A sealed cycloidal gear head needs its output carrier, in a run of 3,000 a year. It turns the arm with up to 1,029 N m and must keep grease in at its face.

With z = 0 at the housing's mounting face and the output up, it meets:

- the arm, by a 135 h7 spigot, six M14 threads at (0, ±42) and (±28, ±40), and a 5 mm pin at (0, 30.5) in a hole 10 deep, with room up to z = 35;
- a main bearing, bore 115 and 15 wide, backed at z = 14.5, and a lip seal on the 135;
- two cranks at (±36, 0), which end at z = 11.5. Their bearing cups are 35 across, pushed outward against z = 12.25;
- rubber-coated caps, 30 x 6, for any opening in the face;
- two discs between z = -0.5 and -23.5, orbiting by 1.3 mm, with windows cut to suit;
- a holding flange at z = -23.5, which brings in half the torque.

The cranks stop short of the face and carry no gears here, so the front can stay nearly solid. I forge it in C45 with two posts, turn it, mill it from both sides, and grind seats and crank bores together with its holding flange.

Each cup is pressed into a 34.98 bore against a shoulder. The shoulder takes the thrust through 9.45 mm of steel and needs no circlip. Three 28 mm bores open to the face, each with a 30 mm seat, 6.3 deep, that puts its cap just below the surface.

The posts take six M8 threads and two dowels for the holding flange. Output and post threads are drilled toward each other. With the face at z = 28, the M14 holes with 18 mm of thread still leave about 6 mm of steel above the M8 holes.

The dowel seats are 7.98, so the dowels are pressed in and can't work out.

CAD program (FreeCAD, mm):

```python
"""Sealed carrier."""

import math

import FreeCAD as App
import Part
from FreeCAD import Vector

LEAD = 0.5  # lead-in on bores, spigots and shaft ends
DRILL_POINT = 140
PRESS = 0.015  # a shaft stands this much over the bore of the ring that is pressed on it
PITCH = {6: 1, 8: 1.25, 10: 1.5, 14: 2}  # ISO 261 coarse threads
PIN_L = 23
MID = -12  # the plane between the two discs
RING_TOP, RING_BOTTOM = MID + PIN_L / 2, MID - PIN_L / 2
MODULE = 1.5
PLANET_TEETH = 36
PINION_TEETH = 12
CRANK_R = MODULE * (PLANET_TEETH + PINION_TEETH) / 2
MAIN_BEARING = (115, 145, 15)
TAPER_BEARING = (15, 35, 11.75)
CUP_SEAT_D = TAPER_BEARING[1] - 0.02  # N6: the cups are pressed in, since any play of theirs is backlash at the output
CRANK_WASHER = (15, 28, 1)  # AS 1528
OUTPUT_SEAL = (135, 156, 7)
CAP_D = 30
ECCENTRIC_W = PIN_L / 2
CONE_AT = ECCENTRIC_W + CRANK_WASHER[2]
CUP_BACK = CONE_AT + TAPER_BEARING[2]
OUTPUT_D = OUTPUT_SEAL[0]  # output spigot, 135 h7
SEALED_FACE = 28
MAIN_SEAT_D, SHOULDER = MAIN_BEARING[0] + PRESS, RING_TOP + MAIN_BEARING[2]
OUTPUT_M, OUTPUT_THREAD = 14, 18
OUTPUT_HOLES = [(x, side * y) for side in (1, -1) for x, y in ((-28, 40), (0, 42), (28, 40))]
INNER_PIN_HOLE = (0, 30.5)
PIN_HOLE_DEPTH = 10
SEALED_PIN_D = 5
CAP_SEAT, CAP_BORE = 6.3, 28
POST_R, POST_Y, POST_X, POST_CORNER = 51, 23.5, 30, 6
POST_M = 8
POST_THREAD = 16
POST_SCREWS = [(x, side * y) for side in (1, -1) for x, y in ((-19, 33), (0, 43), (19, 33))]
DOWEL_D = 8
DOWEL_DEPTH = 12
DOWEL_SEAT_D = DOWEL_D - 0.02  # P7: the dowels are pressed into the posts, and can't work out toward the gears
DOWELS = [(0, 30.5), (3, -30.5)]
FLIP = App.Rotation(Vector(1, 0, 0), 180)
CRANKS = [(CRANK_R, 0), (-CRANK_R, 0)]
ORIGIN, Z_AXIS = Vector(0, 0, 0), Vector(0, 0, 1)


def broken(corners):
    """An outline of (r, z) corners; a third number chamfers that corner."""
    points = []
    for before, (r, z, *size), after in zip([corners[-1], *corners], corners, [*corners[1:], corners[0]]):
        for other in (before, after) if size else ():
            share = size[0] / math.hypot(other[0] - r, other[1] - z)
            points.append((r + (other[0] - r) * share, z + (other[1] - z) * share))
        points += [] if size else [(r, z)]
    return points


def section(corners):
    """The half section of a round piece, ready to revolve about Z."""
    points = [Vector(r, 0, z) for r, z in broken(corners)]
    return Part.Face(Part.makePolygon(points + points[:1]))


def drilled(d, depth, mouth=0.0, thread=None, point=DRILL_POINT):
    """What a drill takes out, from z = 0 down; thread is (diameter, depth)."""
    top = thread[0] / 2 if thread else d / 2
    corners = [(0, 0), (top + mouth, 0), (top, -mouth)] if mouth else [(0, 0), (top, 0)]
    if thread:
        corners += [(top, -thread[1]), (d / 2, -thread[1])]
    corners += [(d / 2, -depth), (0, -depth - d / 2 / math.tan(math.radians(point / 2)))]
    return section(corners).revolve(ORIGIN, Z_AXIS, 360)


def tap_drill(m):
    return round(m - PITCH[m] + 0.001, 1)


def drill_depth(m, thread):
    return thread + 2.5 * PITCH[m]


def tapped(m, thread):
    return drilled(tap_drill(m), drill_depth(m, thread), LEAD, (m, thread))


def at(shape, points, z, flipped=False):
    """Copies of a shape at the points, at height z."""
    turn = FLIP if flipped else App.Rotation()
    return [shape.transformed(App.Placement(Vector(x, y, z), turn).toMatrix()) for x, y in points]


def posts():
    """The carrier's two posts."""
    post = Part.makeCylinder(POST_R, PIN_L, Vector(0, 0, RING_BOTTOM))
    post = post.common(Part.makeBox(2 * POST_X, POST_R, PIN_L, Vector(-POST_X, POST_Y, RING_BOTTOM)))
    post = post.makeFillet(POST_CORNER, [e for e in post.Edges if e.BoundBox.ZLength > PIN_L / 2])
    return [post, post.rotated(ORIGIN, Z_AXIS, 180)]


def carrier_body(face):
    seat, spigot = MAIN_SEAT_D / 2, OUTPUT_D / 2
    carrier = section([(0, face), (spigot - LEAD, face), (spigot, face - 2 * LEAD), (spigot, SHOULDER, LEAD), (seat, SHOULDER), (seat, RING_TOP, LEAD), (0, RING_TOP)]).revolve(ORIGIN, Z_AXIS, 360)
    carrier = carrier.multiFuse(posts()).removeSplitter()
    carrier = carrier.makeChamfer(LEAD, [e for e in carrier.Edges if abs(e.CenterOfMass.z - RING_BOTTOM) < 0.001])
    carrier = carrier.cut(at(tapped(OUTPUT_M, OUTPUT_THREAD), OUTPUT_HOLES, face))
    carrier = carrier.cut(at(tapped(POST_M, POST_THREAD), POST_SCREWS, RING_BOTTOM, flipped=True))
    return carrier.cut(at(drilled(DOWEL_SEAT_D, DOWEL_DEPTH + 1, LEAD), DOWELS, RING_BOTTOM, flipped=True))


cup, cap = CUP_SEAT_D / 2, CAP_D / 2
carrier = carrier_body(SEALED_FACE)
bore = Part.makeCylinder(CAP_BORE / 2, SEALED_FACE - RING_TOP + 2, Vector(0, 0, RING_TOP - 1))
carrier = carrier.cut(at(bore, [(0, 0), *CRANKS], 0))
seat = section([(0, SEALED_FACE), (cap + LEAD, SEALED_FACE), (cap, SEALED_FACE - LEAD), (cap, SEALED_FACE - CAP_SEAT), (0, SEALED_FACE - CAP_SEAT)]).revolve(ORIGIN, Z_AXIS, 360)
carrier = carrier.cut(at(seat, [(0, 0), *CRANKS], 0))
seat = section([(0, RING_TOP), (cup + LEAD, RING_TOP), (cup, RING_TOP + LEAD), (cup, MID + CUP_BACK), (0, MID + CUP_BACK)]).revolve(ORIGIN, Z_AXIS, 360)
carrier = carrier.cut(at(seat, CRANKS, 0))
carrier = carrier.cut(at(drilled(SEALED_PIN_D, PIN_HOLE_DEPTH), [INNER_PIN_HOLE], SEALED_FACE))

result = carrier
Part.show(result)
```
